We need a soft spring ring for the outside of a robot wrist. It sits in a rebate 85 mm across, at the foot of a rubber band that covers the connection screws, and pushes that band endways.

At three of the four places in each robot the band presses a thin plastic ring against a turning housing, to keep out dust and splashes. The space left for your ring is then 2.8 mm high. At the fourth the band meets a fixed collar and the space is 2.5 mm. Either may vary by 0.4 mm.

The arm's surface beside it is 88 mm across, but 90 mm at the tool end, which is one of the three with a turning housing. The ring has to go on over the end and be replaceable by hand. 400 a year.

The push must stay gentle, or the seal drags, and it must survive 0.4 mm of scatter. A solid rubber ring would be far too stiff for that, so I use closed-cell sponge, which also keeps water from soaking through.

Sheet 4 mm thick suits the space. It is squeezed by 30% at the three running seals, and between 20% and 48% over all four places and their scatter, so it never goes slack.

The ring is cut flat from the sheet by laser, which needs no tool and leaves no joint in the ring. The bore is 84.2 mm, 0.8 less than the rebate, so the ring grips lightly yet stretches over the end by hand. The outside is 89 mm as cut, which makes the wall 2.4 mm. Stretched onto the rebate, the ring is about 89.8 mm across: it stands 0.9 mm proud of the arm where that is 88 mm, and lies 0.1 mm below the surface at the tool end.

The part in build123d (millimetres):

```python
"""Small sponge ring."""

import math
from dataclasses import dataclass
from build123d import *

BUTTON_HEAD = {3: (5.7, 1.65, 2), 4: (7.6, 2.2, 2.5), 5: (9.5, 2.75, 3), 6: (10.5, 3.3, 4)}  # ISO 7380: head, height, key


def polar(radius, degrees):
    return radius * math.cos(math.radians(degrees)), radius * math.sin(math.radians(degrees))


def circle_of(diameter, count, start=0):
    return [polar(diameter / 2, start + k * 360 / count) for k in range(count)]


def ring(outside, bore, low, high):
    with BuildPart() as piece:
        with BuildSketch(Plane.XY.offset(low)):
            Circle(outside / 2)
            Circle(bore / 2, mode=Mode.SUBTRACT)
        extrude(amount=high - low)
    return piece.part


BAND, BAND_PROUD = 1.5, 0.5  # flat ring: depth of its rebate, and how far its unstretched outside lies beyond the branch's radius
BAND_STRETCH = 0.4
SPONGE_SHEET = 4
BOARD = 1.6
PILOT = 2  # the reducer's output enters its flange so far
CARRIER_ANGLES, POST_ANGLES = (80, 150, -150, -80), (55, 180, -55)
SHIM, STAR, CLUTCH_WASHER, LINING = 0.5, 1.5, 0.5, 0.5  # the brake's slip clutch on the rotor's tail
CLUTCH_TOP = SHIM + STAR + 2 * (CLUTCH_WASHER + LINING)
ROTOR_RING_GAP = 1.9
ROTOR_POLE = 2  # length of the poles on the rotor's encoder ring, as its read chip AS5304 takes them
MASTER_POLES = 64
TUBE_UNDER = 0.05  # the cable tube is turned so far under size; hard anodising gives back 0.025, which makes it f7
RELIEF_HOLE = 8


@dataclass(frozen=True)
class JointSize:
    """One size of joint. z runs from the seam toward the lid, x along the branch. All inside the barrel is."""
    name: str
    radius: float  # barrel
    screw: int  # thread of reducer and connection screws
    socket: float  # radius of the bore that takes an output flange or a tube's end piece
    slip: float  # a side, off what goes into the socket
    socket_depth: float
    socket_screws: int
    band: float  # width of the rebate for flat ring and sponge ring
    mouth: tuple  # lid seam: height over the branch's axis, slope
    crown: tuple  # lid top: height over the branch's axis, slope, edge radius
    gear: int  # strain wave frame size
    gear_flange: tuple  # diameter, thickness, bolt circle
    gear_body: tuple  # diameter, depth behind the seat
    gear_output: tuple  # diameter, height before the seat, bolt circle
    gear_input: tuple  # diameter, length behind the body, bolt circle, thread
    gear_shaft: tuple  # diameter, bore
    motor: tuple  # stator diameter, stack, end winding, stator bore, rotor bore
    bearing: tuple  # bore, outside, width
    tube: tuple  # cable tube: diameter, wall
    board: float  # radius
    lift: int  # of the board over the carrier
    posts: float  # radius at which board and lid are screwed
    lid_post: int
    brake: float  # radius at which the pin stands
    spring: tuple  # disc springs that clamp the brake star: outside, bore, thickness, number nested, cone free and fitted, newtons of all
    nut: float  # diameter of the clutch nut
    dowel: int  # length of the pin that clocks a socket
    flange_thread: float  # depth to which the output flange's blind threads are tapped
    rotor_poles: int  # of the rotor's encoder ring
    master_pole: float  # length of a pole on the output ring's outer track
    capsule: tuple = ()  # the slip ring of a joint that turns twice round: diameter, length, spindle

    branch = property(lambda j: j.radius - 1)
    spigot = property(lambda j: j.socket - j.slip)
    socket_screw = property(lambda j: 2 * j.screw + 4)
    socket_flat = property(lambda j: 2 * j.screw)
    socket_screw_z = property(lambda j: -1 - j.socket_flat / 2)
    socket_screw_top = property(lambda j: j.branch - BAND - 0.3)
    socket_screw_seat = property(lambda j: j.socket_screw_top - BUTTON_HEAD[j.screw][1])
    short_screw = property(lambda j: 2 * j.screw + 2)
    journal = property(lambda j: (j.tube[0] - TUBE_UNDER) / 2)
    tube_bore = property(lambda j: j.tube[0] / 2 - j.tube[1])
    flange_bore = property(lambda j: RELIEF_HOLE / 2 if j.capsule else j.tube_bore)
    seat = property(lambda j: j.gear_output[1] - PILOT)
    gear_end = property(lambda j: j.seat + j.gear_body[1])
    hub = property(lambda j: j.gear_end + j.gear_input[1])
    hub_end = property(lambda j: j.hub + j.motor[1] + 3)
    stack_end = property(lambda j: j.hub + 1 + j.motor[1])
    carrier = property(lambda j: j.stack_end + j.motor[2] + 3)
    carrier_top = property(lambda j: j.carrier + j.bearing[2])
    tail = property(lambda j: j.lift - ROTOR_RING_GAP)
    nut_seat = property(lambda j: CLUTCH_TOP + j.spring[2] * j.spring[3] + j.spring[5])
    spanner_holes = property(lambda j: circle_of(j.bearing[0] + 10.4, 2))
    dowel_floor = property(lambda j: j.socket_screw_top - j.dowel)
    carrier_pilot = property(lambda j: j.motor[0] / 2 - 1)
    carrier_screws = property(lambda j: [polar(j.motor[0] / 2 + 4.5, a) for a in CARRIER_ANGLES])
    carrier_radius = property(lambda j: j.motor[0] / 2 + 8.5)
    carrier_flat = property(lambda j: j.motor[0] / 2 + 2)
    post_points = property(lambda j: [polar(j.posts, a) for a in POST_ANGLES])
    leads = property(lambda j: j.motor[0] / 2 - 4)
    board_z = property(lambda j: j.carrier_top + j.lift)
    board_flat = property(lambda j: j.board - 7)
    bus_plug = property(lambda j: j.board_flat - 9)
    motor_plug = property(lambda j: (9, 20.5 - j.board) if j is LARGE else (4.5, 16.5 - j.board))
    brake_plug = property(lambda j: (2, j.board - 8))
    tube_end = property(lambda j: j.board_z + BOARD + 7)
    rotor_track = property(lambda j: j.rotor_poles * ROTOR_POLE / math.tau)
    master_track = property(lambda j: MASTER_POLES * j.master_pole / math.tau)
    bridge = property(lambda j: j.lid_post - 2.2)
    bridge_top = property(lambda j: j.board_z + BOARD + j.bridge)


LARGE = JointSize("Large", radius=74.5, screw=5, socket=64, slip=0.05, socket_depth=12, socket_screws=10, band=11.5, mouth=(53, 20), crown=(86, 10, 10),
                  gear=32, gear_flange=(142, 11, 132), gear_body=(115, 32.5), gear_output=(97, 25, 72), gear_input=(54, 7, 45, 4), gear_shaft=(44, 36),
                  motor=(100, 23, 6, 75, 62), bearing=(25, 37, 7), tube=(18, 1.5), board=56, lift=12, posts=46, lid_post=20, brake=30,
                  spring=(39.6, 25.5, 0.5, 4, 0.8, 0.4, 410), nut=40, dowel=14, flange_thread=11, rotor_poles=48, master_pole=1.5, capsule=(15.5, 38, 8))
SMALL = JointSize("Small", radius=45, screw=3, socket=37, slip=0.03, socket_depth=9, socket_screws=8, band=7.5, mouth=(30, 22), crown=(58, 8, 7),
                  gear=17, gear_flange=(80, 7, 74), gear_body=(64, 28.5), gear_output=(54, 20, 40), gear_input=(32, 7, 25.5, 3), gear_shaft=(24, 19),
                  motor=(60, 13, 4.5, 43, 33), bearing=(17, 26, 5), tube=(12, 1.5), board=38, lift=10, posts=32.5, lid_post=15, brake=20,
                  spring=(27.7, 17.3, 0.4, 2, 0.6, 0.45, 100), nut=31, dowel=10, flange_thread=7.5, rotor_poles=36, master_pole=1.28, capsule=(10, 22, 5))
j = SMALL

result = ring(2 * (j.branch + BAND_PROUD), 2 * (j.branch - BAND - BAND_STRETCH), 0, SPONGE_SHEET)
```
